We need a beam to tie together the two long box beams of a rail cart and hold up its top plate.

The box beams' facing walls are 1180 mm apart, and the beam is welded between them. The top plate lies on it and is welded down. Take mid-length and an upright plane P across the cart as datums. The beam may occupy up to 90 mm to one side of P and 280 mm below the top plate.

Worst load: a 20 t coil at one end of the deck presses down with 64 kN at each of two points, 307.5 mm either side of mid-length and 20 mm from P.

Cable clips hang from the underside on M6 screws, 27 and 315 mm either side of mid-length and 40 mm from P. The place is dry and indoors. Each cart takes six, so 72 a year.

This is a short beam with two heavy loads near its quarter points. The bending moment is 64 kN × (590 − 307.5) mm = 18.1 kN m.

A 250 × 80 × 10 mm channel in S355 has a section modulus of 265 cm³, so bending alone takes it to 68 MPa without any help from the top plate. It fits the 280 × 90 mm space. Its back lies on plane P, so the middle of the upright web is only 15 mm from the load line. But a channel twists about its shear centre, which lies 24.5 mm behind that, so each load also twists the beam with 64 kN × 39.5 mm = 2.53 kN m. With its ends free to warp and no help from the top plate, this would put 2.53 kN m × 282.5 mm × 6065 mm² / (2.07 × 10¹⁰ mm⁶) = 209 MPa on the flange tips. There it works against the bending, and 141 MPa are left. Where the flanges meet the web, the two add up: 24.5 mm × 120 mm = 2940 mm² takes the place of the 6065 mm², and the twist adds 101 MPa to the 68 MPa. That makes 169 MPa at most, below the yield point of 355 MPa, and the welded ends and top plate lower it. The open side also leaves the welds and clips within reach.

The channel is sawn square to 1180 mm. A beam welded up from plates would add long seams for no gain.

The lower flange has four M6 threads for the clips. Its 10 mm thickness holds the screws without nuts. The beam is painted with the chassis after welding.

The part in CadQuery (millimetres):

```python
"""Cross beam."""

import cadquery as cq

WEB_Y = 590  # inboard face of each box beam
CROSS_H, CROSS_W, CROSS_T = 250, 80, 10  # channel of the cross beams
POWER_CLIP_Y, CHARGE_CLIP_Y = 27, 315  # tapped holes for the cable clips under them


def both(*values):
    return [sign * v for v in values for sign in (1, -1)]


def channel(w, h, t):
    """Channel with its back on the x axis."""
    return cq.Workplane("XY").polyline(
        [
            (-w / 2, 0),
            (w / 2, 0),
            (w / 2, h),
            (w / 2 - t, h),
            (w / 2 - t, t),
            (-w / 2 + t, t),
            (-w / 2 + t, h),
            (-w / 2, h),
        ]
    ).close()


CLIP_TAPS = [(CROSS_W / 2, z) for z in both(POWER_CLIP_Y, CHARGE_CLIP_Y)]


def make_cross_beam():
    """Origin: mid-length, on plane P, at half the beam's height; x points up, y from the back to the open side, and z along the beam."""
    return (
        channel(CROSS_H, CROSS_W, CROSS_T)
        .extrude(WEB_Y, both=True)
        .copyWorkplane(cq.Workplane("YZ", origin=(-CROSS_H / 2, 0, 0)))
        .pushPoints(CLIP_TAPS)
        .circle(6 / 2)
        .cutBlind(CROSS_T)
    )


result = make_cross_beam()
```
